On top of a small acetal piston sits a disc that retains its ring magnet, 24 mm outside and 16 mm inside, and a 4.8 × 1.9 mm O-ring round the rod's stem. The disc's seat on the piston is the datum. Below it the O-ring's gland is 8 mm wide and 3.9 mm deep, and the ring needs 2.5 mm of that. A lead-in widens the gland's top 1.2 mm, to 8.9 mm at the datum. The 4.95 mm stem passes through, and the rod's shoulder, 6.3 mm across, presses down 2 mm above the datum. At the end of each opening stroke the disc strikes a flat cylinder head, 20 mm across with a 7.2 mm hole, at up to 393 N. The bore is 25 mm, and switches outside must sense the magnet. Make 4,000 a year.

The rod's shoulder presses on a narrow ring, about 8 mm², so 393 N makes 47 MPa there. That is too much for a soft plastic over years, and steel would disturb the magnet's field. Aluminium 6061 suits both, turned and parted from bar.

The rim is 24 mm across, covers the magnet fully and clears the bore by 0.5 mm all round. A spigot, 7.9 mm across and 1.4 mm long, reaches just past the gland's lead-in and leaves the O-ring its 2.5 mm.

The top has a pad 12 mm across, 0.5 mm proud, that meets the head. It bears 393 / 72.4 = 5.4 MPa and leaves a gap round it, so air can push the piston back at once. The 5 mm hole has a small countersink for the corner under the rod's shoulder.

The part in FreeCAD (millimetres):

```python
"""Piston disc."""

import FreeCAD as App
import Part
from FreeCAD import Vector

EDGE = 0.3  # broken edges and lead-ins
SEAT_EDGE = 0.2
PAD_H = 0.5
DISC_D, DISC_H, DISC_PAD_D = 24, 2, 12
SPIGOT_D, SPIGOT_H = 7.9, 1.4  # the disc's spigot keeps the stem seal below the gland's lead-in
STEM_HOLE_D = 5

disc = Part.makeCylinder(DISC_D / 2, DISC_H - PAD_H)
rim = [e for e in disc.Edges if abs(e.CenterOfMass.z - (DISC_H - PAD_H)) < 1e-6]
disc = disc.makeChamfer(EDGE, rim)

pad = Part.makeCylinder(DISC_PAD_D / 2, DISC_H)
spigot = Part.makeCylinder(SPIGOT_D / 2, SPIGOT_H, Vector(0, 0, -SPIGOT_H))
disc = disc.multiFuse([pad, spigot]).removeSplitter()

# stem hole with a 90 degree countersink
hole = Part.makeCylinder(STEM_HOLE_D / 2, SPIGOT_H + DISC_H + 2, Vector(0, 0, -SPIGOT_H - 1))
sink_r = STEM_HOLE_D / 2 + SEAT_EDGE
sink = Part.makeCone(0, sink_r, sink_r, Vector(0, 0, DISC_H - sink_r))
disc = disc.cut(hole).cut(sink)

result = disc
Part.show(result)
```
